A child's infrared handset needs twenty keys with a clear click and no loose pieces. Datum: the circuit board's top face, at the handset's middle; y points to the emitter.

- Panel: outer face 8.9 above the board. Holes 14.6 × 6.2 at y −20.5 (x 0, ±17.3, ±34.6) and at (±26, −12); shaped holes at (0, −11.5), (0, 4) and (0, 14.5); 11.1 × 9.1 holes at (±31, 8.5), each with four shaped ones 11.7 above and below and 13.3 to the sides.
- A frame 1.2 wide presses down at 0.8 above the board, just outside a field from x −51 to 51 and y −25.3 to 26, whose two corners toward the emitter are cut from (±51, 18) to (±44, 26).
- Under each key the board has an open contact, to be bridged by a carbon pill 3 across and 0.5 thick.
- A lamp at (0, 23.8) must show through a 3.2 mm hole.
- 100,000 a year.

Twenty separate keys with springs would mean many loose pieces. One silicone mat does the work of keys, springs and dust seal.

Each key stands on a sloping web about 0.55 mm thick, which buckles under the finger and lifts the key again. A rib across the hollow key holds the carbon pill 0.9 mm above its contact; that is the key's travel. The pills are laid in the mould first and bond as the silicone cures, so none can be left out or fall off later.

Grooves 2 mm wide and 0.25 deep under the mat join all twenty hollows. If each hollow were shut against the board, pressing a key of the bottom row would squeeze its air by about a quarter, which would add nearly 3 N and dull the click. Shared among twenty hollows, that is about 1%, and adds about 0.1 N. The grooves stay below the webs, which begin 0.3 above the board, and none runs out through the rim, where dust would enter.

The keys reach 10.2 mm above the board, 1.3 proud of the panel, so they are easy to find and still stand out when pressed. The mat is 0.8 mm thick and reaches 1.3 mm beyond the field, where the frame holds it down all round. The gap under the frame is 0.8 too, so the rim is held but not squeezed: it screens the contacts from dust, but isn't tight against a spilt drink.

A translucent pip, hollow underneath for the lamp, leads the light up through the panel. Its foot stands 2.4 mm above the board, beside the frame, which begins at y 26. So the foot is only 3.8 mm across: it ends at y 25.7, which leaves a gap of 0.3, where one 5.4 across would reach y 26.5 and foul the frame. The hollow is 3.1 across at the board and 1.4 high, room for a chip lamp of 2 × 1.25. The wall round it is nearly 0.4 thick, which is enough, as nobody presses the pip. The mat is pressed in a shut mould.

CAD program (FreeCAD, mm):

```python
"""Keypad."""

import math
import FreeCAD as App
import Part
from FreeCAD import Vector

DRAFT = 1
BOSS_DRAFT = 0.75
UNDER = 2  # a prism begins this far below z = 0 unless it is given a base
BOARD_T = 1.6
HANDSET_TOP = 10.5
KEYPAD_MAT = 0.8
KEY_FIELD = [(0, -25.3), (51, -25.3, 5), (51, 18, 3), (44, 26, 3), (0, 26)]
KEY_PAD, KEY_ROW, KEY_PITCH = (31, 8.5), -20.5, 17.3
PILL_D, PILL_T, KEY_TRAVEL = 3, 0.5, 0.9  # a pill bridges four fingers of its contact
AIR_GROOVE = (2, 0.25)  # width and depth; it stays below the keys' webs
LAMP, LAMP_D = (0, 23.8), 3


def both(half):
    """An outline that is symmetric about x = 0, from its right half."""
    right = [p for p in half if p[0] or len(p) > 2 or all(q[1] != p[1] for q in half if q is not p)]
    return [*right, *((-p[0], *p[1:]) for p in reversed(right) if p[0])]


def oblong(x0, x1, y0, y1, r=0):
    return [(x0, y0, r), (x1, y0, r), (x1, y1, r), (x0, y1, r)]


def around(at, wide, high, r=0):
    return oblong(at[0] - wide / 2, at[0] + wide / 2, at[1] - high / 2, at[1] + high / 2, r)


def outline(corners, inset=0, z=0):
    """The closed wire through the corners, moved inward by inset."""
    points, count = [Vector(c[0], c[1], z) for c in corners], len(corners)
    turn = math.copysign(1, sum(points[k - 1].cross(points[k]).z for k in range(count)))
    ways = [(points[(k + 1) % count] - points[k]).normalize() for k in range(count)]
    ends = []
    for k, corner in enumerate(corners):
        a, b = ways[k - 1], ways[k]
        sine = a.cross(b).z
        point = points[k] + (b - a) * (inset * turn / sine)
        if len(corner) > 2 and corner[2]:
            r, half = max(corner[2] - inset * math.copysign(1, sine * turn), 0.3), a.getAngle(b) / 2
            middle = point + (b - a).normalize() * (r * (1 / math.cos(half) - 1))
            ends.append((point - a * (r * math.tan(half)), middle, point + b * (r * math.tan(half))))
        else:
            ends.append((point,))
    edges = []
    for k, end in enumerate(ends):
        if len(end) > 1:
            edges.append(Part.Arc(*end).toShape())
        edges.append(Part.LineSegment(end[-1], ends[(k + 1) % count][0]).toShape())
    return Part.Wire(edges)


def pad(corners, *levels):
    """A ruled loft through one outline at several (height, inset)."""
    return Part.makeLoft([outline(corners, inset, z) for z, inset in levels], True, True)


def prism(corners, top, base=-UNDER, draft=DRAFT, size_at=0):
    """A drafted extrusion. The outline has its size at the height size_at."""
    slope = math.tan(math.radians(draft))
    return pad(corners, (base, (base - size_at) * slope), (top, (top - size_at) * slope))


def rib(corners, base, top=80):
    """A rib that hangs from top down to base, where it has its size."""
    return prism(corners, top, base=base, draft=-BOSS_DRAFT, size_at=base)


def peg(at, d, start, end, draft=BOSS_DRAFT):
    """A round pin along z that is d across at start, and narrows toward end."""
    far = d - 2 * abs(end - start) * math.tan(math.radians(draft))
    return Part.makeCone(d / 2, far / 2, abs(end - start), Vector(at[0], at[1], start), Vector(0, 0, end - start))


def turned(corners, at):
    """An outline of (radius, length) revolved about the vertical line through at."""
    profile = Part.Face(outline(corners)).rotated(Vector(0, 0, 0), Vector(1, 0, 0), 90).translated(Vector(*at))
    return profile.revolve(Vector(*at), Vector(0, 0, 1), 360)


def keys():
    """The middle and the outline of each of the twenty keys."""
    wide, side = [(-11.5, 1), (-6, -3.5), (6, -3.5), (11.5, 1), (9.5, 3.5), (-9.5, 3.5)], [(-4.5, -4.5), (1, -9), (4.5, -6), (4.5, 6), (1, 9), (-4.5, 4.5)]
    found = [((0, 14.5), [(-9.5, -3.7), (9.5, -3.7), (9.5, 0), (6.5, 3.7), (-6.5, 3.7), (-9.5, 0)]), ((0, 4), [(-8.5, 4), (-8.5, -1.5), (0, -5), (8.5, -1.5), (8.5, 4)]),
             ((0, -11.5), [(-9, 3.2), (-9, 0), (-6.5, -3.2), (6.5, -3.2), (9, 0), (9, 3.2)]), *(((k * KEY_PITCH, KEY_ROW), around((0, 0), 14, 5.6, 1)) for k in range(-2, 3))]
    for hand in (-1, 1):
        x, y = hand * KEY_PAD[0], KEY_PAD[1]
        found += [((x, y), around((0, 0), 10.5, 8.5, 1)), ((hand * 26, -12), around((0, 0), 14, 5.6, 1))]
        found += [key for way in (-1, 1) for key in (((x, y + way * 11.7), [(u, way * v) for u, v in wide]), ((x + way * 13.3, y), [(way * u, v) for u, v in side]))]
    return found


def key_hollow(corners):
    top = HANDSET_TOP - BOARD_T
    return pad(corners, (-0.5, -0.75), (0.3, -0.7), (1.6, 0.2), (1.9, 1.1), (top, 1.25))


def air_grooves():
    """They join the hollows of all twenty keys under the mat, and end inside them."""
    (x, y), (wide, deep) = KEY_PAD, AIR_GROOVE
    along = [around((0, KEY_ROW), 4 * KEY_PITCH, wide), *(around((side * x, y), 26.6, wide) for side in (-1, 1))]
    across = [oblong(u - wide / 2, u + wide / 2, KEY_ROW, v) for u, v in ((-x, y + 11.7), (0, 14.5), (x, y + 11.7))]
    return [prism(corners, deep) for corners in (*along, *across)]


def lamp_hollow():
    return peg(LAMP, LAMP_D + 0.2, -0.5, 1.4, 3)


top = HANDSET_TOP - BOARD_T + 1.3

# each key stands on a thin web; the rib inside it is vulcanised onto a carbon pill
keypad = pad(both(KEY_FIELD), (0, -1.3), (KEYPAD_MAT, -1.25))
keypad = keypad.multiFuse([pad(corners, (0.5, -1.25), (2.3, 0), (top - 0.4, 0.15), (top, 0.5)).translated(Vector(*at, 0)) for at, corners in keys()])
keypad = keypad.removeSplitter()
for at, corners in keys():
    upright = max(c[1] for c in corners) > max(c[0] for c in corners)
    size = (30, PILL_D + 0.8) if upright else (PILL_D + 0.8, 30)
    hollow = key_hollow(corners).cut(rib(around((0, 0), *size), KEY_TRAVEL + PILL_T))
    keypad = keypad.cut(hollow.translated(Vector(*at, 0)))
for groove in air_grooves():
    keypad = keypad.cut(groove)

r = LAMP_D / 2  # a translucent pip leads the status lamp's light through the panel; its foot is slim, to clear the frame
pip = turned([(0, 0.5), (r + 0.4, 0.5), (r + 0.35, 2.4), (r + 0.05, 2.6), (r - 0.05, top - 0.9, 0.8), (0, top - 0.9)], (*LAMP, 0))
keypad = keypad.fuse(pip).cut(lamp_hollow()).removeSplitter()

result = keypad
Part.show(result)
```
